- Job: hold a small disc magnet on the end of a spindle, so that a sensor chip can read the angle of a robot's joint.
- Datum: the spindle's end face, with "up" toward the sensor.
- Spindle: 3 mm diameter, non-magnetic steel, turning at up to 229°/s.
- Magnet: 6 mm diameter, 2.5 mm thick, magnetised across, lying directly on the spindle's end. Its centre must stay within 0.15 mm of the spindle's axis.
- Sensor: its die is 1.65 mm above the magnet's upper face. Nothing may stand above that face or disturb the field.
- Fast-turning neighbours: a pulley with an 8 mm bore surrounds the spindle from 1 mm below the datum downward. Inside it, a hollow shaft ends 2.8 mm below the datum. Touch neither.
- Dry, closed housing; no outside load.
- 360 a year.

The magnet has to be centred in a space hardly wider than itself, by something that doesn't bend its field. Aluminium 6061 is non-magnetic and turns cleanly.

The outside is 7.4 mm, which leaves 0.3 mm all round in the pulley's 8 mm bore. The upper seat is 6.1 mm wide and 2 mm deep, with a 0.65 mm wall. The magnet therefore stands 0.5 mm proud, and the rim can't reach the sensor.

The lower seat is 3.05 mm wide and grips 2.4 mm of the spindle, ending 0.4 mm above the hollow shaft. Both seats have play for retaining compound. At worst the plays add up to 0.025 + 0.05 = 0.075 mm off centre, half of what is allowed. That only holds if the seats are in line, so both are cut in one chucking before the cup is parted off.

The model, in CadQuery:

```python
"""Magnet cup. Centres the magnet on the end of the spindle, which lies at Z = 0. Drawn upside down: +Z points away from the sensor."""

import cadquery as cq

SPINDLE_D = 3
MAGNET_D = 6
MAGNET_CUP = (7.4, -2, 2.4)
BOND = 0.05  # play of a seat that takes retaining compound

d, low, high = MAGNET_CUP
magnet_seat = cq.Workplane("XY").circle((MAGNET_D + 2 * BOND) / 2).extrude(low)
spindle_seat = cq.Workplane("XY").circle((SPINDLE_D + BOND) / 2).extrude(high)

result = (
    cq.Workplane("XY", origin=(0, 0, low))
    .circle(d / 2)
    .extrude(high - low)
    .cut(magnet_seat)
    .cut(spindle_seat)
)
```
